One person lifts a 12 kg survey trolley by this piece, which also ties together the tops of two posts 315 mm apart; allow 240 N at mid-span for a jerk. Each post ends in a flat shoulder 16 mm across with a 10 mm spigot standing 2 mm above it, and an M5 countersunk screw comes down through the middle. It is held in a bare or gloved hand, in rain; build 20 a year.

As a handle this is a beam on two supports. At mid-span 240 N × 315 / 4 gives 19 Nm. A section 16 mm wide and 10 mm high has about 260 mm³ of section modulus, so the stress is near 73 MPa, well under the 275 MPa yield of 6061-T6. It bends by under 2 mm.

The width matches the posts' shoulders, and the ends are rounded about the screws, which makes it 331 mm long. From below, a 10 mm seat 2.2 mm deep in the foot at each end takes the spigot, so sideways loads don't rest on the screw. Both seats are bored in one set-up to hold the 315 mm.

The screw heads are sunk, and all long edges have a 0.8 mm chamfer for the hand. It is milled from bar.

Gloved fingers need about 40 mm under the grip. A flat bar straight on the shoulders would lie 23 mm over the motor's hood, and two screw heads on the hood would leave only 21 mm at mid-span. So the grip stands on two round feet 20 mm high, which leave 43 mm over the hood and 41 mm over the screw heads, and make the piece 30 mm high in all. The feet are 14 mm across, to stay just inside the grip's chamfers. The M5 screws run down through them and must be 80 mm long; a flat bar would take 60 mm.

The model, in CadQuery:

```python
"""Top bar. Ties the tops of the two posts together, and is the carrying handle."""

import cadquery as cq

BOTH = (1, -1)
CLEARANCE = {2: 2.4, 3: 3.4, 4: 4.5, 5: 5.5}
SUNK_HEAD = {3: 6.72, 4: 8.96, 5: 11.2}
LEAD_IN = 0.4
LEVER_Y = (-206, 109)
LEVER_SPAN = LEVER_Y[1] - LEVER_Y[0]
EDGE = 0.8
JOURNAL = 10
SPIGOT_H = 2
BAR_W = 16
BAR_H = 10
FOOT_D, FOOT_H = 14, 20  # the feet lift the grip off the motor's hood, for gloved fingers

ends = [(s * LEVER_SPAN / 2, 0) for s in BOTH]

feet = cq.Workplane("XY").pushPoints(ends).circle(FOOT_D / 2).extrude(FOOT_H)
seats = cq.Workplane("XY").pushPoints(ends).circle(JOURNAL / 2).extrude(SPIGOT_H + 0.2)

bar = (
    cq.Workplane("XY", origin=(0, 0, FOOT_H))
    .slot2D(LEVER_SPAN + BAR_W, BAR_W)
    .extrude(BAR_H)
    .faces("|Z")
    .edges()
    .chamfer(EDGE)
    .union(feet)
    .copyWorkplane(cq.Workplane("XY", origin=(0, 0, FOOT_H + BAR_H)))
    .pushPoints(ends)
    .cskHole(CLEARANCE[5], SUNK_HEAD[5], 90)
    .cut(seats)
    .faces("<Z")
    .edges(cq.selectors.RadiusNthSelector(0))
    .chamfer(LEAD_IN)
)

result = bar
```
